An SFP28 module slides in over this floor and must lock there against a 90 N pull, then come free when its bail presses the catch down 1.4 mm. Datum is the middle of the cage's mouth, at the top of the circuit board: the cage's side walls stand 14 mm apart, 0.25 thick, with 3.1 mm notches at 2.5, 17, 25 and 33 back; the module's post (INF-8074i) is caught 2.35 behind the mouth, about 0.9 above the board; the board is cut away 6.5 wide as far back as 19, and a connector begins at 38.4. The front panel takes up the first 1 mm behind the mouth's plane; under the mouth it is notched 6.5 wide, down to 1.87 below the board's top. Modules are swapped for years in a warm cabinet, and 40,000 floors are needed annually.

The floor is also the lock, so it needs a spring material that welds to the cage: phosphor bronze strip, 0.25 mm, nickel-plated as bought, from a progressive die.

A 5 mm tongue is cut free along the middle and bent up 0.7 mm. Its tip slopes down 30 degrees, so the module's post rides over it and drops into a 2.9 mm square eye that begins 2.35 mm behind the mouth.

Under 90 N the bar in front of the eye sees up to 90 x 3.95 / 8 / (0.25 x 1.95² / 6) = 280 MPa in bending. The tongue is rooted 19 mm back; pressed down 1.4 mm at the eye it strains about 0.23%, and this bronze springs back from about 0.5%.

Four pairs of 3 mm tabs fill the walls' notches for welding and pass the pull on. The floor stops at 35 mm, clear of the connector.

The model, in FreeCAD:

```python
"""Cage floor."""

from math import copysign, radians, tan

import FreeCAD as App
import Part
from FreeCAD import Vector

CAGE_W = 14
CAGE_T = 0.25
CAGE_R = 0.5
FLOOR_L, FLOOR_TABS, FLOOR_TAB_W, SLIT = 35, [2.5, 17, 25, 33], 3, 0.5
LATCH_TONGUE, LATCH_TIP, LATCH_KNEE, LATCH_ROOT, LATCH_LEAD = 5, 0.4, 1.6, 19, 30  # its tip swings down into the front panel's notch
LATCH_EYE, LATCH_EYE_Y, LATCH_RISE = 2.9, 3.8, 0.7  # INF-8074i: the eye begins 2.35 behind the mouth, 8.3 under the roof


def strip(points, thickness, radius):
    """Section of bent sheet, from the corners of its middle line."""
    points = [Vector(0, y, z) for y, z in points]
    normals = [Vector(0, a.z - b.z, b.y - a.y).normalize() for a, b in zip(points, points[1:])]

    # points of the middle line with their normals: the ends, and three on each bend
    stations = [(points[0], normals[0])]
    for corner, n1, n2 in zip(points[1:], normals, normals[1:]):
        bend = copysign(radius + thickness / 2, n1.cross(n2).x)
        centre = corner + (n1 + n2) * (bend / (1 + n1.dot(n2)))
        stations += [(centre - n * bend, n) for n in (n1, (n1 + n2).normalize(), n2)]
    stations.append((points[-1], normals[-1]))

    upper = [p + n * (thickness / 2) for p, n in stations]
    lower = [p - n * (thickness / 2) for p, n in stations][::-1]
    section = []
    for side, other in ((upper, lower), (lower, upper)):
        for i in range(1, len(side) - 1, 3):
            section.append(Part.LineSegment(side[i - 1], side[i]))
            section.append(Part.Arc(side[i], side[i + 1], side[i + 2]))
        section.append(Part.LineSegment(side[-2], side[-1]))
        section.append(Part.LineSegment(side[-1], other[0]))
    return Part.Face(Part.Wire([curve.toShape() for curve in section]))


def latch_path():
    """Middle line of the latch, drawn free: it follows the module up, whose post rides over the lead-in and drops into the eye."""
    t = CAGE_T / 2
    drop = (LATCH_KNEE - LATCH_TIP) * tan(radians(LATCH_LEAD))
    return [(LATCH_TIP, t + LATCH_RISE - drop), (LATCH_KNEE, t + LATCH_RISE), (LATCH_ROOT - SLIT, t), (LATCH_ROOT, t)]


latch = strip(latch_path(), CAGE_T, CAGE_R)
latch.translate(Vector(-LATCH_TONGUE / 2, 0, 0))
latch = latch.extrude(Vector(LATCH_TONGUE, 0, 0))

floor = Part.makeBox(CAGE_W, FLOOR_L, CAGE_T, Vector(-CAGE_W / 2, 0, 0))
tab_w = CAGE_W + 2 * CAGE_T
tabs = [Part.makeBox(tab_w, FLOOR_TAB_W, CAGE_T, Vector(-tab_w / 2, y - FLOOR_TAB_W / 2, 0)) for y in FLOOR_TABS]
slot_w = LATCH_TONGUE + 2 * SLIT
slot = Part.makeBox(slot_w, LATCH_ROOT, CAGE_T, Vector(-slot_w / 2, 0, 0))
eye = Part.makeBox(LATCH_EYE, LATCH_EYE, 3, Vector(-LATCH_EYE / 2, LATCH_EYE_Y - LATCH_EYE / 2, -1.5))

floor = floor.multiFuse(tabs).removeSplitter()
floor = floor.cut(slot).fuse(latch).cut(eye).removeSplitter()

result = floor
Part.show(result)
```
